- The fixed foot of a 170 kg welding robot. Origin: centre of the underside.
- Below: four M16 bolts on a 232 mm square, heads 24 mm across; two 8 mm pins at y = ±127.
- Above: a reducer seats at z = 217. Flange 246 mm, pilot 200 mm reaching 30 mm down, eight M10 on a 224 mm circle.
- Behind: a 150 × 140 mm connector panel at x = −136, centred at z = 108, with M5 screws on 132 × 122 mm. A circuit board stands inside it. A plug sits on its outer face, and its back reaches 5 mm inside.
- A 20 mm cable runs from the panel to the centre and turns up with a 60 mm bend radius.
- Peak tilting moment from the arm 2,150 N m.
- Indoors, dusty. 20 a year.

A hollow box with a square foot, a round top and a panel opening is a natural sand casting. Ductile iron is stiff, and the weight does no harm in a part that never moves.

The walls are about 11 mm. A 250 mm ring of that wall sees only 4.5 MPa from 2,150 N m, so stiffness and sound casting set the thickness. The top is also 11 mm thick, but the M10 threads need 21 mm. Eight bosses of 26 mm reach down to z = 186 for them, and the core runs between.

The body narrows from 262 mm square above the foot to almost round under the reducer. Its rounded corners leave 13.6 mm from each M16 bolt's centre, enough for the 24 mm head. The foot is 284 mm square and 22 mm thick. Only foot, reducer seat, panel threads and pin holes are machined with care.

The model, in build123d:

```python
"""Welding base."""

import math
from collections import namedtuple
from functools import cache
from build123d import *

STOCK = 3  # machining allowance on castings
LEAD = 0.5  # lead-in chamfer of seats, spigots and shaft ends
PITCH = {3: 0.5, 4: 0.7, 5: 0.8, 6: 1, 8: 1.25, 10: 1.5, 12: 1.75, 16: 2, 20: 2.5}
TAP_DRILL = {3: 2.5, 4: 3.3, 5: 4.2, 6: 5, 8: 6.8, 10: 8.5, 12: 10.2, 16: 14, 20: 17.5}
CLEAR = {3: 3.4, 4: 4.5, 5: 5.5, 6: 6.6, 8: 9, 10: 11, 12: 13.5, 16: 17.5, 20: 22}
SUNK = 2.24  # ISO 10642 head, in thread diameters
POINT = 140  # of the carbide drills
X, Y, Z = Vector(1, 0, 0), Vector(0, 1, 0), Vector(0, 0, 1)
ORIGIN = (0, 0, 0)
UP = (Align.CENTER, Align.CENTER, Align.MIN)
CUT = Mode.SUBTRACT


def facing(way, at=ORIGIN):
    """The plane at a point that looks along an axis."""
    return Plane(at, x_dir=Y if abs(way.X) > 0.9 else X, z_dir=way)


def polar(r, angle):
    return r * math.cos(math.radians(angle)), r * math.sin(math.radians(angle))


def ring(pcd, n, start=None):
    """A bolt circle that straddles the x axis, unless it is given a start."""
    return [polar(pcd / 2, (180 / n if start is None else start) + 360 * k / n) for k in range(n)]


def corners(a, b, at=(0, 0)):
    return [(at[0] + i * a / 2, at[1] + j * b / 2) for i in (-1, 1) for j in (-1, 1)]


def spun(points):
    """The solid of an outline of (radius, height) points about z."""
    return Solid.revolve(Face(Wire.make_polygon([(r, 0, z) for r, z in points])), 360, Axis.Z)


def rod(plane, d, z0, z1, mode=Mode.ADD):
    with Locations(plane.offset(min(z0, z1))):
        Cylinder(d / 2, abs(z1 - z0), align=UP, mode=mode)


def block(xs, ys, zs, r=0, mode=Mode.ADD):
    """A box between three pairs of limits, with all edges rounded to r."""
    box = Solid.make_box(xs[1] - xs[0], ys[1] - ys[0], zs[1] - zs[0], Plane((xs[0], ys[0], zs[0])))
    add(box.fillet(r, box.edges()) if r else box, mode=mode)


def outline(points, r=0):
    with BuildSketch() as shape:
        Polygon(*points, align=None)
        if r:
            fillet(shape.vertices(), r)
    return shape.sketch.face()


def prism(plane, points, z0, z1, r=0, mode=Mode.ADD):
    """A polygon with corners of radius r, extruded between two heights."""
    add(plane * Solid.extrude(outline(points, r).moved(Pos(0, 0, z0)), (0, 0, z1 - z0)), mode=mode)


def taper(plane, *levels, mode=Mode.ADD):
    """A ruled loft through (height, polygon, corner radius) levels."""
    add(plane * Solid.make_loft([outline(points, r).outer_wire().moved(Pos(0, 0, z)) for z, points, r in levels], ruled=True), mode=mode)


def oblong(x0, x1, y0, y1):
    return [(x0, y0), (x1, y0), (x1, y1), (x0, y1)]


def pierce(plane, d, points, z0, z1):
    add([plane * Solid.make_cylinder(d / 2, abs(z1 - z0), Plane((x, y, min(z0, z1)))) for x, y in points], mode=CUT)


Side = namedtuple("Side", "name plane cuts")
Seat = namedtuple("Seat", "name d z mouth at keep size back", defaults=(None, (0, 0), 0, None, 0))
Holes = namedtuple("Holes", "name kind size z depth points")
ABOVE = 400  # how far a cut is open toward the tool
JIG_POINT = 118  # of the drills that go before a reamer


def seat_cutter(seat):
    r, top = seat.d / 2, seat.z + ABOVE
    if seat.back:
        return Solid.make_cylinder(r, seat.back, Plane.XY.offset(seat.z - seat.back))
    if seat.size:
        with BuildPart() as pocket:
            with BuildSketch(Plane.XY.offset(seat.z)):
                RectangleRounded(*seat.size, r)
            extrude(amount=ABOVE)
        return pocket.part.solid()
    wall = [(r, top)] if seat.mouth is None else [(r, seat.mouth - LEAD), (r + LEAD, seat.mouth), (r + LEAD, top)]
    return spun([(seat.keep / 2, seat.z), (r, seat.z), *wall, (seat.keep / 2, top)])


def hole_cutter(holes):
    m, z, end = holes.size, holes.z, holes.z - holes.depth - (holes.kind == "ream")
    if holes.kind == "ream":
        core = m / 2 - 0.1
        return spun([(0, z + STOCK), (m / 2, z + STOCK), (m / 2, end), (core, end), (0, end - core / math.tan(math.radians(JIG_POINT / 2)))])
    if holes.kind == "tap":
        core, floor = TAP_DRILL[m] / 2, end - 2 * PITCH[m]
        return spun([(0, z + STOCK), (m / 2, z + STOCK), (m / 2, end), (core, end), (core, floor), (0, floor - core / math.tan(math.radians(POINT / 2)))])
    if holes.kind == "sink":
        head, shank = SUNK * m / 2, CLEAR[m] / 2
        return spun([(0, z + 1), (head + 1, z + 1), (shank, z - head + shank), (shank, end), (0, end)])
    return spun([(0, z + STOCK), (m / 2, z + STOCK), (m / 2, end), (0, end - m / 2 / math.tan(math.radians(POINT / 2)))])


def machine(sides):
    """Cuts the seats and holes of the machined sides."""
    seats = [[seat_cutter(c).moved(side.plane.location * Pos(*c.at)) for c in side.cuts if isinstance(c, Seat)] for side in sides]
    holes = [hole_cutter(c).moved(side.plane.location * Pos(*at)) for side in sides for c in side.cuts if isinstance(c, Holes) for at in c.points]
    for cutters in filter(None, (*seats, holes)):
        add(cutters, mode=CUT)


def mastering_mark(way, at):
    """A dimple. It lines up with one on the turning part above at the zero of axis 1, where the encoder is set."""
    return Side("mastering mark", facing(way, at), [Holes("mastering mark", "drill", 3, 0, 1.5, [(0, 0)])])


def casting(skin, room, sides):
    """The cast body, less what its cores form, with its machined sides."""
    add(skin)
    add(room, mode=CUT)
    machine(sides)


Reducer = namedtuple("Reducer", "name od ft pcd n m body depth outz outd opcd on om shaft tail bore servo flat keyway shoulder", defaults=(0, None, 0, 0, None))
RV_SWIVEL = Reducer("Swivel reducer", 246, 36, 224, 8, 10, 200, 30, 56, 184, 160, 12, 10, 42, 8, 29)  # its input stands out above the output


def case_seat(r, z=0):
    """The bore and the threads that take a reducer's case on the face at z."""
    return [Seat("reducer bore", r.body, z - r.depth - 1.5, z), Holes("reducer screws", "tap", r.m, z, 2 * r.m + 1, ring(r.pcd, r.n))]


def square(a, b=None):
    return oblong(-a / 2, a / 2, -(b or a) / 2, (b or a) / 2)


def reducer_side(name, plane, r, z, face):
    return Side(name, plane, [Seat("reducer face", face, z, keep=r.body - 20), *case_seat(r, z)])


W_BOLTS = corners(232, 232)
W_DOWELS, FOOT_DOWEL = ring(254, 2, 90), (8, 20)  # they find the arm's place again
W_FOOT, W_FOOT_T, W_SEAT_1 = 284, 22, 217
W_PANEL_PLANE = facing(-X, (-136, 0, 108))
W_PANEL_SCREWS = corners(132, 122)
W_BASE_BOSS, W_BASE_BOSS_Z = 26, 186  # the top is cored out between the bosses of the reducer's screws


@cache
def w_base_skin():
    with BuildPart() as skin:
        taper(Plane.XY, (-STOCK, square(W_FOOT), 26), (W_FOOT_T, square(W_FOOT - 2), 25))
        taper(Plane.XY, (W_FOOT_T - 1, square(262), 84), (170, square(250), 96), (W_SEAT_1 + STOCK, square(247), 122))
        block((W_PANEL_PLANE.origin.X, -100), (-76, 76), (W_FOOT_T - 1, 180))  # frame of the connector panel
    return skin.part


@cache
def w_base_room():
    with BuildPart() as room:
        taper(Plane.XY, (-40, square(224), 70), (10, square(224), 70), (30, square(239), 74), (168, square(228), 86), (200, square(226), 101), (206, square(216), 99))
        pierce(Plane.XY, W_BASE_BOSS, ring(RV_SWIVEL.pcd, RV_SWIVEL.n), W_BASE_BOSS_Z, W_SEAT_1)
        rod(Plane.XY, RV_SWIVEL.body - 2 * STOCK, 150, W_SEAT_1 + 40)
        prism(W_PANEL_PLANE, square(116, 106), -40, 40, 8)
    return room.part


W_BASE_SIDES = [
    Side("foot", facing(-Z), [Seat("foot", 24, 0, size=(304, 304)), Holes("bolts", "drill", CLEAR[16], 0, W_FOOT_T + 1, W_BOLTS),
                              Holes("dowels", "ream", FOOT_DOWEL[0], 0, FOOT_DOWEL[1] / 2, W_DOWELS)]),
    reducer_side("reducer", Plane.XY, RV_SWIVEL, W_SEAT_1, 266),
    Side("connector panel", W_PANEL_PLANE, [Holes("panel screws", "tap", 5, 0, 9, W_PANEL_SCREWS)]),
    mastering_mark(X, (124, 0, W_SEAT_1 - 8)),
]

with BuildPart() as base:
    casting(w_base_skin(), w_base_room(), W_BASE_SIDES)

result = base.part
```
